A small box carries a rotor on a model aircraft's nose and rocks 35° each way about a lengthwise axis; its two side walls, outer faces 42 mm apart, are the pieces wanted, two in all. Taking the axis at mid-length as datum, the box is 42 mm long and its top face is 17 mm up. A doubled 6 mm top has tabs 24 mm long at mid-length, and the 3 mm end plates have tabs from 4 mm below to 5 mm above the axis. An M3 screw through one wall, 2 mm above the axis at mid-length, holds a lever that pulls with up to 140 N. Fixed edges 25 mm to each side and 2 mm below the axis must stop the box near 38°, in dry outdoor use.

The wall ties top, ends and lever together and also serves as the end stop. I rout it from 3 mm plywood, 42 mm long, from 10 mm below the axis to 17 mm above.

When the box leans 38°, the wall's outer face meets the fixed edge almost 14 mm above the axis. A wall 17 mm high has face left there, so no separate stop is needed.

The top notch is 6 mm deep and 24.2 mm long and takes both layers of the top. The notches at the ends take the end plates' tabs, with 0.1 mm of glue room above and below.

A 3.4 mm hole passes the lever's screw. At that section 21 − 3.4 mm of height remain, so 140 N gives 140 / 53 mm² = 2.6 MPa in shear. Both walls are cut alike, and the hole in the second stays empty.

CAD program (OpenSCAD, mm):

```openscad
// Cradle wall.

$fn = 96;

PLY = 3;
PLAY = 0.1;  // on each side of a tab or slot, for the glue
RELIEF = 1.1;  // radius cut into inside corners, so that square edges seat behind a 2 mm cutter
OPEN = 4;  // how far an open cut runs out past the edge
M3_CLEAR = 3.4;
CRADLE_LENGTH = 42;
CRADLE_TOP = 17;
CRADLE_LOW = -10;
CRADLE_SIDE_TAB = 24;
CRADLE_CORNER_TAB = [-4, 5];
LEVER_SCREW_W = 2;

half = CRADLE_LENGTH / 2;
low = CRADLE_CORNER_TAB[0];
high = CRADLE_CORNER_TAB[1];

// Room for a tab, with a relief in each corner.
module notch(x0, x1, y0, y1) {
    inset = RELIEF * 0.6;
    translate([x0, y0])
        square([x1 - x0, y1 - y0]);
    for (x = [x0 + inset, x1 - inset], y = [y0 + inset, y1 - inset])
        translate([x, y])
            circle(r = RELIEF);
}

module top_seat() {
    notch(-CRADLE_SIDE_TAB / 2 - PLAY, CRADLE_SIDE_TAB / 2 + PLAY,
          CRADLE_TOP - 2 * PLY, CRADLE_TOP + OPEN);
}

module end_seats() {
    notch(half - PLY, half + OPEN, low - PLAY, high + PLAY);
    notch(-half - OPEN, PLY - half, low - PLAY, high + PLAY);
}

linear_extrude(height = PLY)
    difference() {
        translate([-half, CRADLE_LOW])
            square([CRADLE_LENGTH, CRADLE_TOP - CRADLE_LOW]);
        top_seat();
        end_seats();
        translate([0, LEVER_SCREW_W])
            circle(d = M3_CLEAR);
    }
```
